The forearm of a welding robot turns about its own length and holds the wrist in a fork. 400 a year.

Datum: wrist centre; x forward along the forearm, y left; mm.

- J4 reducer's output at x -464: Ø110, twelve M4 on Ø100, Ø4 dowel at radius 50. A lip seal runs on that output, behind x -470.
- Cable guard in the same face: flange Ø62 x 3.
- Wrist: 62 wide, nose Ø76, tilts ±130°.
- J5 reducer from the right on y -43: flange Ø80, pilot Ø66, eight M3 on Ø73.
- Support bearing 47 x 12 on the left, free to slide.
- Two motors, 40 square and 96 long, across the forearm at x -240 (from the right) and -175 (from the left). Plates and belts lie on y ±52.
- A cover on y ±52 shuts each side, windows and belt: five M4, one at x -295 on the axis, the others at x -126 and -58, 31 above and below it. Each belt's tensioning screw bears on a Ø6 pin at x -121.
- Four wrist leads enter at the rear and must not drag on the motors.
- Bending 412 N m, twist 98 N m. IP54.

Bending is greatest near the root, where I use a round tube, Ø86 outside and Ø72 inside. 412 N m gives 412,000 × 43 / 1.37 × 10⁶ = 13 MPa, so the 7 mm wall is there for stiffness and sound casting. A356 suits a piece this far out on the arm.

Ahead of the tube the body widens to flat sides at y ±52. A 124 x 48 window in each side takes the motors, and also lets the sand core out. The fork's root slopes back above and below to clear the tilting nose.

The bearing's Ø47 bore is machined in line with the reducer's pilot, and its outer ring floats, so heat can't load the wrist sideways. The dowel sits in a slot that points at the centre: it sets the angle and leaves centring to the Ø110 lip. A 6 mm bulkhead with a Ø40 hole, 142 mm from the root, holds the leads' grommet behind the motors.

CAD program (CadQuery, mm):

```python
"""Forearm. x runs forward and y left, as in the brief, but the origin lies on the forearm's axis, 650 behind the wrist centre."""

import math
import cadquery as cq

UP = (0, 0, 1)
FRONT = (1, 0, 0)
REAR = (-1, 0, 0)
LEFT = (0, 1, 0)
RIGHT = (0, -1, 0)

PITCH = {3: 0.5, 4: 0.7, 6: 1}


def facing(x, y, z, way):
    """The face at a point that looks this way."""
    return cq.Plane((x, y, z), LEFT if way[0] else FRONT, way)


def circle_of(count, pcd, start=0):
    turns = [math.radians(start + 360 * k / count) for k in range(count)]
    return [(pcd / 2 * math.cos(t), pcd / 2 * math.sin(t)) for t in turns]


def corners(across, along):
    return [(u * across / 2, v * along / 2) for u, v in ((1, 1), (-1, 1), (-1, -1), (1, -1))]


def turned(face, *profile, points=((0, 0),)):
    """Solids of revolution about a face's normal, from (radius, height) corners, one at each point."""
    solid = cq.Workplane("XZ").polyline(profile).close().revolve(360, (0, 0, 0), (0, 1, 0)).val()
    return cq.Workplane(face).pushPoints(points).eachpoint(lambda spot: solid.moved(spot), True)


def seat(face, d, depth, lead=0.5):
    """A round recess, sunk from a face, with a lead-in."""
    mouth = [(d / 2, -lead), (d / 2 + lead, 0)] if lead else [(d / 2, 0)]
    return turned(face, (0, 0), (0, -depth), (d / 2, -depth), *mouth)


def drill(face, points, d, depth, kind="drill", through=False, head=()):
    """Like holes in one face. kind: drill, ream or tap; head: a counterbore's diameter and depth."""
    r, wall = d / 2, [(d / 2, -depth)]
    if kind == "tap" and not through:
        core = round((d - PITCH[d]) * 10 + 0.01) / 10
        wall += [(core / 2, -depth), (core / 2, -depth - 2.5 * PITCH[d])]
    point = 0 if through else wall[-1][0] * math.tan(math.radians(20))
    mouth = [(head[0] / 2, 0), (head[0] / 2, -head[1]), (r, -head[1])] if head else [(r, 0)]
    return turned(face, (0, 0), *mouth, *wall, (0, wall[-1][1] - point), points=points)


def slot(face, start, end, width, depth, lead=0):
    """A round-ended slot, sunk from a face, between the centres of its ends."""
    u, v = (start[0] + end[0]) / 2, (start[1] + end[1]) / 2
    length = math.dist(start, end) + width
    angle = math.degrees(math.atan2(end[1] - start[1], end[0] - start[0]))
    milled = cq.Workplane(face).moveTo(u, v).slot2D(length, width, angle).extrude(-depth)
    if lead:
        mouth = cq.Workplane(face).moveTo(u, v).slot2D(length + 2 * lead, width + 2 * lead, angle).extrude(-lead, taper=45)
        milled = milled.union(mouth)
    return milled


FOREARM_L = 650
STOCK, DRAFT = 3, 1.5  # on the castings' machined faces; degrees
MARK_W, MARK_DEPTH, MARK_SUNK = 4, 5, 2.5  # a joint is at zero when a gauge blade lies in the notches of both its links


def zero_mark(face, rim_r, angle=0):
    """A notch in the rim of a face."""
    ends = [circle_of(1, 2 * r, angle)[0] for r in (rim_r - MARK_SUNK + MARK_W / 2, rim_r + MARK_W)]
    return slot(face, *ends, MARK_W, MARK_DEPTH)


DOWEL_FLOAT, DOWEL_LEAD = 0.5, 0.3  # a slot leaves its dowel free by so much each way; its lead-in


def dowel_slot(face, point, dowel):
    """For the free half of a dowel, which stands 1 off the floor. It is H7 wide and points at the pilot or the other dowel, so that its own dowel only clocks the piece."""
    at = cq.Vector(point)
    ends = [at + at.normalized() * (way * DOWEL_FLOAT) for way in (-1, 1)]
    return slot(face, *((end.x, end.y) for end in ends), dowel[0], dowel[1] / 2 + 1, DOWEL_LEAD)


ROOT_X, ROOT_T, ROOT_D, TUBE_R = 186, 10, 118, 43
SIDE_FROM = 290
SIDE_Y, FORK_GAP, CHEEK_Y, CHEEK_R, CHEEK_BOSS_R = 52, 41, 36, 47, 43
FOREARM_ROWS = [(ROOT_X + 4, -TUBE_R, TUBE_R, -TUBE_R, TUBE_R, 2), (292, -TUBE_R, TUBE_R, -TUBE_R, TUBE_R, 2), (318, -47, 47, -44, 44, 2.8),
                (346, -56, 56, -45, 45, 6), (380, -57, 57, -46, 46, 7), (520, -57, 57, -46, 46, 7), (FOREARM_L, -56, 56, -45, 45, 7)]
FOREARM_ROOM_ROWS = [(ROOT_X + 14, -36, 36, -36, 36, 2), (292, -36, 36, -36, 36, 2), (322, -39, 39, -37, 37, 2.6), (356, -45, 45, -38, 38, 4),
                     (385, -45, 45, -39, 39, 4), (514, -45, 45, -39, 39, 4)]
THROAT = ((0, 563), (30, 550), (52, 518))  # height and x of the fork's sloping root
WINDOW_X, WINDOW = 438, (124, 48)
BULKHEAD_X, BULKHEAD_T, BULKHEAD_WAY = 328, 6, 40  # its grommet grips the wrist harness, a finger's length behind the windows
ROOT_FACE = facing(ROOT_X, 0, 0, REAR)
ROOT_LIP = 2.5
ROOT_LIP_FACE = facing(ROOT_X - ROOT_LIP, 0, 0, REAR)
ROOT_BORE_D = 40
ROOT_SEATS = [seat(ROOT_LIP_FACE, 110, ROOT_LIP), seat(ROOT_FACE, ROOT_BORE_D, 16, 0)]
GUARD_SEAT = seat(ROOT_FACE, 62, 3)  # the J4 reducer shuts the guard tube's flange in it
ROOT_TAPS = drill(ROOT_FACE, circle_of(12, 100, 15), 4, 8.5, "tap")
J4_DOWEL = (4, 12)
J4_DOWEL_AT = (50, 0)
ROOT_DOWEL_SLOT = dowel_slot(ROOT_FACE, J4_DOWEL_AT, J4_DOWEL)
THROAT_TAP = drill(facing(541, -6, 42, UP), [(0, 0)], 6, 21, "tap", head=(13, 9))  # for a hose clip
FOREARM_MARKS = {"J4": zero_mark(ROOT_LIP_FACE, ROOT_D / 2, -90),
                 "J5": slot(facing(FOREARM_L, 0, CHEEK_R, UP), (0, CHEEK_Y), (0, SIDE_Y - 5), MARK_W, MARK_SUNK)}
SIDES = {"J5": facing(0, -SIDE_Y, 0, RIGHT), "J6": facing(0, SIDE_Y, 0, LEFT)}
BELT_SPAN = {"J5": 240, "J6": 175}  # 580 and 450 mm belts on 20 teeth
COVER_POINTS = [(355, 0), (524, 31), (524, -31), (592, 31), (592, -31)]
COVER_TAPS = [drill(face, COVER_POINTS, 4, 13, "tap") for face in SIDES.values()]
SLIDE_POINTS = corners(32, 57)
SLIDE_TAPS = [drill(face, [(FOREARM_L - BELT_SPAN[j] + u, v) for u, v in SLIDE_POINTS], 4, 16, "tap") for j, face in SIDES.items()]
JACK_PIN_X = 529
JACK_PIN_D = 6
JACK_PINS = [drill(face, [(JACK_PIN_X, 0)], JACK_PIN_D, 9, "ream") for face in SIDES.values()]
J5_SUNK, J5_CHEEK = 9, 9.5  # the right cheek's bore takes the reducer's pilot, and the seal beyond it
J5_FACE = facing(FOREARM_L, J5_SUNK - SIDE_Y, 0, RIGHT)
J5_SEATS = [seat(facing(FOREARM_L, -SIDE_Y, 0, RIGHT), 80.6, J5_SUNK), seat(J5_FACE, 66, J5_CHEEK + STOCK)]
J5_CHEEK_SEAT = seat(facing(FOREARM_L, J5_SUNK - SIDE_Y + J5_CHEEK + 5, 0, LEFT), 2 * CHEEK_BOSS_R, 5, 0)
J5_TAPS = drill(J5_FACE, circle_of(8, 73, 22.5), 3, J5_CHEEK, "tap", True)
SUPPORT_SEAT = seat(facing(FOREARM_L, SIDE_Y, 0, LEFT), 47.01, 20)  # 47 H7, bored in line with the J5 pilot: the 6005 bearing floats in it


def stock_on(face, start=-900, height=4 * STOCK):
    """What is milled off a face of a casting, from start on or all over."""
    return cq.Workplane(face).moveTo((start + 900) / 2, 0).rect(900 - start, 1800).extrude(height)


def gable(face, pull, stock, reach=140):
    """All that lies beyond a casting's stock on a face along the pull: a roof with its ridge on the parting."""
    eaves = stock - reach * math.tan(math.radians(DRAFT))
    across = cq.Plane(face.origin, pull, cq.Vector(pull).cross(face.zDir))
    roof = [(-reach, eaves), (0, stock), (reach, eaves), (reach, 30), (-reach, 30)]
    return cq.Workplane(across).polyline(roof).close().extrude(reach, both=True)


def section(x, y0, y1, z0, z1, n, slope):
    """The outline across x: y0 to y1 wide, z0 to z1 high. n: 2 an ellipse, 6 nearly square. Both halves lean in by slope."""
    y, half, mid, edges = (y0 + y1) / 2, (y1 - y0) / 2, (z0 + z1) / 2, []
    for high in (z1 - mid, z0 - mid):
        lean = min(slope * abs(high), 0.6 * half)
        turns = [k * math.pi / 400 for k in range(401)]
        rise = [abs(math.sin(t)) ** (2 / n) if 0 < k < 400 else 0 for k, t in enumerate(turns)]
        fine = [cq.Vector(x, y + (half - lean * r) * math.copysign(abs(math.cos(t)) ** (2 / n), math.cos(t)), mid + high * r) for t, r in zip(turns, rise)]
        run = [0]
        for a, b in zip(fine, fine[1:]):
            run.append(run[-1] + (b - a).Length)
        points = [fine[0]]
        for k in range(1, 12):
            s = run[-1] * k / 12
            i = sum(r <= s for r in run) - 1
            points.append(fine[i] + (fine[i + 1] - fine[i]) * ((s - run[i]) / (run[i + 1] - run[i])))
        points.append(fine[-1])
        ways = [cq.Vector(0, -lean, way * high).normalized() * (run[-1] / 12) for way in (1, -1)]
        edges.append(cq.Edge.makeSpline(points, tangents=ways, parameters=list(range(13)), scale=False))
    return cq.Wire.assembleEdges(edges)


def even(rows):
    """Rows at even steps, on curves that pass through the given ones and never overshoot them."""
    steps = [math.hypot(b[0] - a[0], max(abs(v - u) for u, v in zip(a[1:5], b[1:5]))) for a, b in zip(rows, rows[1:])]
    rates = [[(v - u) / h for u, v in zip(a, b)] for a, b, h in zip(rows, rows[1:], steps)]
    slopes = [rates[0], *([2 * p * q / (p + q) if p * q > 0 else 0 for p, q in zip(a, b)] for a, b in zip(rates, rates[1:])), rates[-1]]
    out, count = [], min(max(round(sum(steps) / 15), 20), 40)
    for i in range(count):
        s, k = i * sum(steps) / (count - 1), 0
        while k < len(steps) - 1 and s > steps[k]:
            s, k = s - steps[k], k + 1
        t, h = s / steps[k], steps[k]
        out.append([(1 + 2 * t) * (1 - t) ** 2 * a + t * (1 - t) ** 2 * h * p + t * t * (3 - 2 * t) * b + t * t * (t - 1) * h * q
                    for a, b, p, q in zip(rows[k], rows[k + 1], slopes[k], slopes[k + 1])])
    return out


def flowing(rows):
    """A smooth solid along x through rows (x, y0, y1, z0, z1, n), drafted from its middle plane."""
    return cq.Workplane(obj=cq.Solid.makeLoft([section(*row, math.tan(math.radians(DRAFT))) for row in even(rows)]))


def fork_gap():
    wrist = facing(FOREARM_L, 0, 0, LEFT)
    halves = []
    for way in (1, -1):
        sections = [
            cq.Sketch().rect(FOREARM_L + 80 - x, 2 * (FORK_GAP + z / 40)).vertices().fillet(6).reset()
            .moved(cq.Location(cq.Vector((x + FOREARM_L + 80) / 2, 0, way * z)))
            for z, x in THROAT
        ]
        halves.append(cq.Workplane("XY").placeSketch(*sections).loft(ruled=True))
    gap = halves[0].union(halves[1])
    for way, y in ((1, CHEEK_Y), (-1, SIDE_Y - J5_SUNK - J5_CHEEK - 2)):
        boss = turned(wrist, (0, way * (y - 3)), (CHEEK_BOSS_R - 4, way * (y - 3)), (CHEEK_BOSS_R + 2, way * 45), (0, way * 45))
        gap = gap.cut(boss.cut(gable(facing(FOREARM_L, way * y, 0, (0, -way, 0)), UP, 0.5)))
    return gap


def forearm_skin():
    cheeks = cq.Workplane(facing(FOREARM_L, 0, 0, LEFT)).circle(CHEEK_R).extrude(60, both=True)
    for way in (1, -1):
        cheeks = cheeks.cut(gable(facing(FOREARM_L, way * SIDE_Y, 0, (0, way, 0)), UP, 5.5))
    flange = turned(ROOT_FACE, (0, 10), (ROOT_D / 2, 10), (ROOT_D / 2, -ROOT_T - 1.5), (TUBE_R + 2, -ROOT_T - 5),
                    (TUBE_R - 2, -ROOT_T - 12), (0, -ROOT_T - 12))
    flange = flange.cut(gable(ROOT_LIP_FACE, UP, 4))
    return flowing(FOREARM_ROWS).union(cheeks).union(flange).cut(fork_gap())


def forearm_room():
    long, high = WINDOW
    bulkhead = cq.Workplane(facing(BULKHEAD_X, 0, 0, REAR)).circle(ROOT_D / 2).circle(BULKHEAD_WAY / 2).extrude(BULKHEAD_T)
    windows = cq.Workplane("XY", origin=(WINDOW_X, 0, 0)).box(long, 160, high).edges("|Y").fillet(6)
    way_in = cq.Workplane(ROOT_FACE).workplane(offset=-30).circle(ROOT_BORE_D / 2 - STOCK).extrude(65)
    return flowing(FOREARM_ROOM_ROWS).cut(bulkhead).union(windows).union(way_in)


forearm = forearm_skin().cut(forearm_room())
for side in SIDES.values():
    forearm = forearm.cut(stock_on(side, SIDE_FROM))
forearm = forearm.cut(stock_on(ROOT_LIP_FACE))
for recess in (*ROOT_SEATS, GUARD_SEAT, *J5_SEATS, SUPPORT_SEAT, J5_CHEEK_SEAT):
    forearm = forearm.cut(recess)
for notch in (ROOT_DOWEL_SLOT, *FOREARM_MARKS.values()):
    forearm = forearm.cut(notch)
for holes in (ROOT_TAPS, THROAT_TAP, J5_TAPS, *COVER_TAPS, *SLIDE_TAPS, *JACK_PINS):
    forearm = forearm.cut(holes)

result = forearm
```
